The shaft joins a drone motor's rotor to its propeller and runs at 28,000 rpm. Heights in mm from the arm: two bearings with 4 bores sit at 2.4 to 6.4 and 8.6 to 12.6, with inner rings 5.6 across. The rotor's bell has a 5 bore from 13.4 to 17 and a flat underside 8 across. Above it come the propeller's hub, also 5 in bore, up to 24, and an M5 lock nut up to 30.8. The propeller pulls up with 12.5 N and takes 0.15 N·m. The rotor must lift out for service, and can be reached from below only through a 7 mm hole on the axis. Grass and dust get in. The yearly need is 12,000.

Three fits share one axis: a sliding one in the bearings, a tight one in the bell and a close one in the propeller. The shaft is turned in 420 stainless, hardened, then ground on journal and bell seat in one holding.

The 3.99 mm journal slides through the bearings by hand. The 5.03 mm seat presses into the bell, so the shaft does not turn while the lock nut is driven. The stud above is 4.98 mm and threaded M5 for its last 9 mm; the thread starts inside the hub, so the nut can clamp fully.

A 7 mm flange under the bell takes the nut's pull. Below it a 5.6 mm collar, 0.2 mm high, touches only the bearing's inner ring. The lower end is tapped M2 for a screw and washer, and stands 0.15 mm below the bearing to give end play. The top has a 2 mm hole, 8 mm deep.

CAD program (build123d, mm):

```python
"""Motor shaft."""

import math
from build123d import *

TUBE_TOP = 12.6
BEARING_BORE = 4
JOURNAL_D = BEARING_BORE - 0.01
LOWER_BEARING = 2.4
SEAT_Z = 17
HUB_UNDER = 13.4
SHAFT_D = 5
STUD_D = 4.98
SHAFT_TOP = 30.8
SHAFT_PRESS, SHAFT_COLLAR, COLLAR_H, SHAFT_FLANGE = 0.03, 5.6, 0.2, 7  # the press fit holds the shaft while the lock nut is turned; the collar rests on the inner ring; the flange takes the nut's pull under the bell
SHAFT_HOLLOW_D, SHAFT_HOLLOW_L = 2, 8
END_PLAY, RETAINER_THREAD, RETAINER_DRILL = 0.15, 4.8, 6.5  # M2
EDGE, MOUTH = 0.3, 0.15  # lead-in chamfers, and those of tapped holes


def turned(points):
    """The half section of a round piece, as radius and height."""
    with BuildSketch(Plane.XZ, mode=Mode.PRIVATE) as section:
        with BuildLine():
            Polyline(points, close=True)
        make_face()
    return section.sketch


def drill_point(diameter):
    return diameter / 2 / math.tan(math.radians(59))


SHAFT_END = LOWER_BEARING - END_PLAY

journal, seat, stud, collar, flange, hollow = (d / 2 for d in (JOURNAL_D, SHAFT_D + SHAFT_PRESS, STUD_D, SHAFT_COLLAR, SHAFT_FLANGE, SHAFT_HOLLOW_D))
with BuildPart() as shaft:
    revolve(turned([(0, SHAFT_END + RETAINER_DRILL + drill_point(1.6)), (0.8, SHAFT_END + RETAINER_DRILL), (0.8, SHAFT_END + RETAINER_THREAD), (1, SHAFT_END + RETAINER_THREAD), (1, SHAFT_END + MOUTH), (1 + MOUTH, SHAFT_END),
                    (journal - EDGE, SHAFT_END), (journal, SHAFT_END + EDGE), (journal, TUBE_TOP), (collar, TUBE_TOP), (collar, TUBE_TOP + COLLAR_H),
                    (flange, TUBE_TOP + COLLAR_H), (flange, HUB_UNDER), (seat, HUB_UNDER), (seat, SEAT_Z - EDGE),
                    (stud, SEAT_Z), (stud, SHAFT_TOP - 0.5), (stud - 0.5, SHAFT_TOP), (hollow + MOUTH, SHAFT_TOP), (hollow, SHAFT_TOP - MOUTH), (hollow, SHAFT_TOP - SHAFT_HOLLOW_L),
                    (0, SHAFT_TOP - SHAFT_HOLLOW_L - drill_point(SHAFT_HOLLOW_D))]), Axis.Z)

result = shaft.part
```
